To time one finger of a prosthetic hand, a screw pulls this pin back and takes its cord along. Datum: the front face of the block that guides it.

- Guideway: 5.7 mm square, running 26 mm back to a wall 7 mm thick.
- Screw: M3 × 30, thread-forming, entering through that wall from behind along the guideway's axis.
- Travel: 11 mm, ending on the wall. The screw must not bottom first.
- Cord: 0.9 mm braided nylon, hitched to the pin and pulling forward with up to 40 N. The hitch must stay ahead of the block over the whole travel.
- At its foremost the pin may reach 20 mm ahead of the block.

Sixty a year are needed. No separate nut, please: the fitter works over a child's arm.

A square bar can't turn in a square guideway, so the screw needs no second tool. I make it 5.4 mm square, with 0.15 mm a side, and 33.5 mm long. It starts 18.5 mm out of the block. Drawn fully back, it still shows 7.5 mm, and the cord's eye stays 1 mm clear of the block.

The eye is 4 × 2.4 mm, with 1.5 mm of material on each side: 40 N on 2 × 1.5 × 5.4 mm is 2.5 MPa.

From the rear runs a 2.5 mm hole, 24.5 mm deep, in which the screw forms its own thread. The screw reaches 23 mm past the wall, so it doesn't bottom. At the foremost setting it still holds in 12 mm of thread.

PLA, printed solid and lying flat, lets the cord pull along the layers rather than across them.

The part in build123d (millimetres):

```python
"""Tensioner pin. Origin: the middle of its front end."""

from build123d import *

LEAD_IN = 0.3
DRAW_L = 33.5
DRAW_W = 5.4
EYE_X, EYE_L, EYE_W = 4.5, 4, 2.4
DRAW_BORE = 24.5
M3_PILOT = 2.5


def rod(a, b, d):
    way = Vector(b) - Vector(a)
    return Solid.make_cylinder(d / 2, way.length, Plane(a, z_dir=way))


with BuildPart() as pin:
    Box(DRAW_L, DRAW_W, DRAW_W, align=(Align.MAX, Align.CENTER, Align.CENTER))
    chamfer(pin.edges(), LEAD_IN)
    with BuildSketch():
        with Locations((-EYE_X, 0)):
            RectangleRounded(EYE_L, EYE_W, 0.6)
    extrude(amount=DRAW_W, both=True, mode=Mode.SUBTRACT)
    add(rod((-DRAW_L, 0, 0), (DRAW_BORE - DRAW_L, 0, 0), M3_PILOT), mode=Mode.SUBTRACT)

result = pin.part
```
